- Pushes and pulls a gate leaf with 2,000 N, as the moving member of a linear actuator.
- Datum: rear face of the plastic drive nut; mm along the rod.
- Drive nut: M32 x 1.5 socket, threaded from 34.5 to 50, followed by a 4 mm locknut.
- Leaf bracket: upright M10 bolt at 494.1.
- Inside: with the rod drawn in, a 20 mm screw reaches to 438.3. A guide 26.4 across on its tip runs along the rod.
- Outside: slides through a bush with a 32.4 bore and a 32 mm wiper.
- Two soft plugs, 8.5 long with rings 29.1 across, close the rod before and behind the bolt. The inner one starts 25 behind the rod's end.
- Fully out, the actuator's end bolts are 1,050 apart.
- Rain, ice and grit; 20,000 a year.

The screw has to disappear inside the rod, so the rod is a tube: 32 mm outside and 27 mm inside, in stainless 304, polished for the wiper.

A pinned strut of this section, 1,050 mm long, buckles at about 44 kN, far over 2,000 N. The thinnest ring is under the M32 x 1.5 thread, with about 1.6 mm of wall. It carries 2,000 N / 142 mm² = 14 MPa.

The thread is cut 22 mm long, which leaves room for the locknut. The rod can then be turned until its eye stands upright, and locked there.

The eye is a plain 10.2 mm cross-hole, 15 mm from the end. Bolt pressure on the two walls is 2,000 / (2 × 2.3 × 10) = 43 MPa, so no welded end piece is needed.

The last 33.5 mm are bored to 27.4 mm as an even seat for both plugs. The rod is 475.1 mm long.

The model, in FreeCAD:

```python
"""Push rod. z = 0 is its threaded end, 34 mm ahead of the drive nut's rear face, and z runs toward the leaf bracket."""

import FreeCAD as App
import Part
from FreeCAD import Vector

PIVOT_CENTRES = 660  # with the rod drawn in
ROD_D, ROD_EYE, EYE_D = 32, 15, 10.2  # the eye takes an M10 pivot bolt
ROD_BORE = 27
PLUG_SEAT = 27.4
PLUG_L = 8.5
BUNG_AT = 25  # behind the eye, a bung keeps the rain out of the rod
ROD_SEAT = 34
BEARING_W = 15.9
BEARING_X = 146
CUP_MOUTH = 4
SCREW_X = BEARING_X + BEARING_W
NUT_X = SCREW_X + CUP_MOUTH  # drawn in, against the bearing carrier
ROD_L = PIVOT_CENTRES + ROD_EYE - NUT_X - ROD_SEAT


def turned(*points):
    """A solid of revolution about z through (diameter, z) points."""
    profile = [Vector(d / 2, 0, z) for d, z in points]
    face = Part.Face(Part.makePolygon(profile + profile[:1]))
    return face.revolve(Vector(0, 0, 0), Vector(0, 0, 1), 360)


seat = ROD_L - BUNG_AT - PLUG_L
rod = turned((ROD_BORE + 1, 0), (ROD_D - 2, 0), (ROD_D, 1), (ROD_D, ROD_L - 0.5), (ROD_D - 1, ROD_L), (PLUG_SEAT + 0.6, ROD_L),
             (PLUG_SEAT, ROD_L - 0.3), (PLUG_SEAT, seat), (ROD_BORE, seat), (ROD_BORE, 0.5))
eye = Part.makeCylinder(EYE_D / 2, 2 * ROD_D, Vector(0, -ROD_D, ROD_L - ROD_EYE), Vector(0, 1, 0))
rod = rod.cut(eye)

result = rod
Part.show(result)
```
